Upright arm between a turning head and a phone clamp. Datum: underside at z 0, on the head's stud axis; front -y, mm.
- Stud: reached through a threaded insert 8 across and 6 long, flange 9 x 0.8 on top, flush at z 6. A rubber disc 29.4 across presses up on the underside to lock it.
- Tilt axis: along x at y 10.3, z 35. The clamp's tongue is 5.6 thick and 6 in radius, with a flat sole 6 below the axis and a flat back 6.2 behind it. It tilts 90 degrees back and, with the clamp level, 20 forward, and must stop at both ends. With the clamp turned upright, its lower end meets the boss round the insert at 11 degrees forward.
- The tongue is squeezed with 210 N by an M4 screw, with a 9 mm washer on one side and a nut 7 across flats on the other.
- The clamp turns in front: stay below z 7 forward of y -0.9, and behind y -11.5.
- Worst load: 1 N m by hand at a tilt stop.
- Splashes; 50,000 a year.

The stop load governs. The upright is 4 mm thick, with pockets 1.4 mm deep between ribs. At the narrow neck its section modulus is about 22 mm³, so 1 N m gives some 45 MPa. Plain ABS would be at its yield, so I mould it in PC-ABS, which still leaves only a modest margin.

The upright stands behind the stud, and a 6 mm bend joins it to the low base, which leaves the front free for the turning clamp. The base is cored from below to keep its walls even.

The top is a fork with 0.05 mm of play each side of the tongue. Its cheeks are flat where they grip and flare towards the mouths. The fork's floor slopes at 20 degrees in front and is nearly level behind, so the tongue lands on a face at either end of its travel. A hexagonal recess 1.4 mm deep holds the nut while the screw is turned.

The tool opens front to back, with slides for base, insert and fork.

CAD program (CadQuery, mm):

```python
"""Bracket."""

import math
import cadquery as cq

DRAFT = 1
INSERT_L = 6
INSERT_FLANGE_T = 0.8
INSERT_HOLE, INSERT_RECESS = 7.92, 9.2
BASE_HALF, BASE_FRONT, BASE_BOSS_R, BASE_H = 14, -0.5, 5.5, 6
UPRIGHT_HALF, UPRIGHT_FRONT, UPRIGHT_BACK, BEND_R = 10.8, 8.3, 12.3, 6
SHOULDER_Z = 21
NECK_HALF = 7.8
RIB_PITCH, RIB_W, RIB_H, RIM_W, CROSS_RIBS, BUTTONS_Z = 3.55, 1, 1.4, 1.7, (14.4, 22.7), 9.7
BASE_CORES = [((0.8, 6.2), (2.9, 5.6), (2.9, 10.5), (0.8, 10.5)), ((4.3, 4.7), (6.4, 1.1), (6.4, 10.5), (4.3, 10.5)),
              ((7.8, 1.1), (12.3, 1.1), (12.3, 2.2), (9.3, 7.8), (7.8, 7.8))]
HINGE_Y, HINGE_Z, KNUCKLE_R, FORK_HALF, TONGUE_T = 10.3, 35, 6, 6.4, 5.6
FORK_PLAY = 0.05
FORK_FLAT = 2.7
FORK_FLOOR = 6.2
NECK_TOP = 27
TILT_HOLE = 4.2
NUT_AF = 7
NUT_SUNK = 1.4
WASHER_SEAT = FORK_HALF - 0.1
WASHER_D = 9
TILT_RANGE = [-90, 20]
FORK_RIDGE = HINGE_Y + (KNUCKLE_R - FORK_FLOOR * math.cos(math.radians(TILT_RANGE[1]))) / math.sin(math.radians(TILT_RANGE[1]))


def both_sides(half):
    """The corners of a symmetric outline, from those of its right half."""
    return [*half, *((-u, v) for u, v in reversed(half))]


def polar(radius, degrees):
    return radius * math.cos(math.radians(degrees)), radius * math.sin(math.radians(degrees))


def slope(length, degrees=DRAFT):
    return length * math.tan(math.radians(degrees))


def drafted(wire, depth):
    """A prism that is widest at an upright outline and narrows over this signed depth along y."""
    end = wire.offset2D(-slope(abs(depth)), "intersection")[0].translate(cq.Vector(0, depth, 0))
    return cq.Solid.makeLoft([wire, end])


def bend(y, radius):
    """The inside of the bracket's bend, from the base's top up to the plane y."""
    c = radius * (1 - math.sqrt(0.5))
    return (y - radius, BASE_H), (y - c, BASE_H + c), (y, BASE_H + radius)


def neck_half(z):
    return NECK_HALF - (NECK_HALF - FORK_HALF) * (z - SHOULDER_Z) / (HINGE_Z - KNUCKLE_R - SHOULDER_Z)


def make_bracket():
    fore, aft, floor, swell = HINGE_Y - KNUCKLE_R, HINGE_Y + KNUCKLE_R, HINGE_Z - FORK_FLOOR, NECK_TOP + 4

    start, middle, end = bend(UPRIGHT_FRONT, BEND_R)
    bracket = (
        cq.Workplane("YZ")
        .moveTo(BASE_FRONT, 0)
        .lineTo(BASE_FRONT, BASE_H - 0.6)
        .threePointArc((BASE_FRONT + 0.15, BASE_H - 0.2), (BASE_FRONT + 0.6, BASE_H - 0.03))
        .lineTo(*start)
        .threePointArc(middle, end)
        .lineTo(UPRIGHT_FRONT, NECK_TOP)
        .lineTo(fore, swell)
        .lineTo(fore, HINGE_Z)
        .threePointArc((HINGE_Y, HINGE_Z + KNUCKLE_R), (aft, HINGE_Z))
        .lineTo(aft, swell)
        .lineTo(UPRIGHT_BACK, NECK_TOP)
        .lineTo(UPRIGHT_BACK, 0.8)
        .lineTo(UPRIGHT_BACK - 0.8, 0)
        .close()
        .extrude(BASE_HALF, both=True)
    )

    plan = (
        cq.Workplane("XY")
        .polyline(both_sides([(BASE_HALF - 0.05, BASE_FRONT), (BASE_HALF, 2.5), (UPRIGHT_HALF, UPRIGHT_FRONT + 0.3), (UPRIGHT_HALF - 0.15, aft + 1)]))
        .close()
        .extrude(HINGE_Z + KNUCKLE_R)
        .edges("|Z")
        .edges("<Y")
        .fillet(0.7)
    )
    bracket = bracket.intersect(plan)

    corners = both_sides([(BASE_HALF + 1, -1), (BASE_HALF + 1, BASE_H + BEND_R - 2), (UPRIGHT_HALF - 0.1, BASE_H + BEND_R), (UPRIGHT_HALF - 0.2, SHOULDER_Z), (NECK_HALF, SHOULDER_Z),
                          (FORK_HALF, HINGE_Z - KNUCKLE_R), (FORK_HALF, HINGE_Z + KNUCKLE_R + 1)])
    elevation = cq.Wire.makePolygon([cq.Vector(x, HINGE_Y, z) for x, z in corners], close=True)
    elevation = elevation.fillet2D(0.9, [v for v in elevation.Vertices() if abs(v.Z - SHOULDER_Z) < 0.1])
    bracket = bracket.intersect(cq.Workplane(obj=drafted(elevation, aft).fuse(drafted(elevation, -aft))))

    # pockets between the ribs
    edge, notch = UPRIGHT_HALF - RIM_W, SHOULDER_Z - 2.8
    ribs = cq.Workplane("XZ").rarray(RIB_PITCH, 1, 5, 1).rect(RIB_W, 2 * NECK_TOP).extrude(-UPRIGHT_BACK)
    cross_ribs = cq.Workplane("XZ").pushPoints([(0, z) for z in CROSS_RIBS]).rect(2 * UPRIGHT_HALF, RIB_W).extrude(-UPRIGHT_BACK)
    # pads for the ejector pins
    pads = cq.Workplane("XZ").pushPoints([(2 * RIB_PITCH * k, BUTTONS_Z) for k in (-1, 0, 1)]).circle(1.5).extrude(-UPRIGHT_BACK)
    start, middle, end = bend(UPRIGHT_FRONT + RIB_H, BEND_R - 1)
    pocket_depth = (
        cq.Workplane("YZ")
        .moveTo(0, BASE_H)
        .lineTo(*start)
        .threePointArc(middle, end)
        .lineTo(UPRIGHT_FRONT + RIB_H, NECK_TOP)
        .lineTo(0, NECK_TOP)
        .close()
        .extrude(BASE_HALF, both=True)
    )
    pockets = (
        cq.Workplane("XZ")
        .polyline(both_sides([(edge, BASE_H + 0.1), (edge, notch), (2 * RIB_PITCH - RIB_W / 2, notch), (neck_half(NECK_TOP) - RIM_W, NECK_TOP - 0.5)]))
        .close()
        .extrude(-UPRIGHT_BACK)
        .cut(ribs)
        .cut(cross_ribs)
        .cut(pads)
        .intersect(pocket_depth)
    )
    bracket = bracket.cut(pockets)

    boss = (
        cq.Workplane("XY")
        .moveTo(-7.2, BASE_FRONT + 1)
        .lineTo(-7.2, BASE_FRONT)
        .threePointArc((-6, BASE_FRONT - 0.3), polar(BASE_BOSS_R, 200))
        .threePointArc((0, -BASE_BOSS_R), polar(BASE_BOSS_R, -20))
        .threePointArc((6, BASE_FRONT - 0.3), (7.2, BASE_FRONT))
        .lineTo(7.2, BASE_FRONT + 1)
        .close()
        .extrude(BASE_H - 0.6)
    )
    boss_top = (
        cq.Workplane("XZ")
        .moveTo(0, BASE_H - 0.6)
        .lineTo(BASE_BOSS_R, BASE_H - 0.6)
        .threePointArc((BASE_BOSS_R - 0.12, BASE_H - 0.17), (BASE_BOSS_R - 0.5, BASE_H + 0.05))
        .lineTo(0, BASE_H + 0.05)
        .close()
        .revolve(360, (0, 0, 0), (0, 1, 0))
    )
    bracket = bracket.union(boss.union(boss_top))

    # for the 1/4-20 insert
    recess_z = INSERT_L - INSERT_FLANGE_T
    bracket = bracket.cut(cq.Workplane("XY").circle(INSERT_HOLE / 2).extrude(BASE_H))
    bracket = bracket.cut(cq.Workplane("XY", origin=(0, 0, recess_z)).circle((INSERT_RECESS - 0.1) / 2).extrude(BASE_H + 1 - recess_z))

    # the base is cored from below, up into the bend
    cores = cq.Workplane("XY")
    for cell in BASE_CORES:
        cores = cores.polyline(cell).close().extrude(BASE_H + 3, taper=DRAFT)
    core_depth = (
        cq.Workplane("YZ")
        .polyline([(0, 0), (0, BASE_H - 1.6), (5.8, BASE_H - 1.6), (8.8, BASE_H - 0.2), (11, BASE_H + 2.4), (11, 0)])
        .close()
        .extrude(BASE_HALF, both=True)
    )
    bracket = bracket.cut(cores.mirror("YZ", union=True).intersect(core_depth))

    # the fork: flat where it grips, flared at its mouths; its floor stops the tongue both ways
    grip = TONGUE_T / 2 + FORK_PLAY
    fork_plan = (
        cq.Workplane("XY")
        .polyline(both_sides([(grip + 0.35, fore - 1), (grip, FORK_RIDGE - FORK_FLAT), (grip, FORK_RIDGE + FORK_FLAT), (grip + 0.35, aft + 1)]))
        .close()
        .extrude(HINGE_Z + 6)
    )
    fork = (
        cq.Workplane("YZ")
        .polyline([(aft + 1, floor - slope(KNUCKLE_R)), (FORK_RIDGE, floor), (fore - 1, floor - slope(FORK_RIDGE - fore + 1, TILT_RANGE[1])),
                   (fore - 1, HINGE_Z + 6), (aft + 1, HINGE_Z + 6)])
        .close()
        .extrude(FORK_HALF, both=True)
        .intersect(fork_plan)
    )
    bracket = bracket.cut(fork)

    hinge = cq.Workplane("YZ", origin=(0, HINGE_Y, HINGE_Z))
    bracket = bracket.cut(hinge.circle(TILT_HOLE / 2).extrude(FORK_HALF, both=True))
    bracket = bracket.cut(hinge.workplane(offset=WASHER_SEAT).circle((WASHER_D + 0.5) / 2).extrude(FORK_HALF + 1 - WASHER_SEAT))

    # traps the nut
    nut_corners = (NUT_AF + 0.16) / math.cos(math.radians(30))
    nut = cq.Workplane("YZ", origin=(-FORK_HALF, HINGE_Y, HINGE_Z)).polygon(6, nut_corners).extrude(NUT_SUNK)
    return bracket.cut(nut)


result = make_bracket()
```
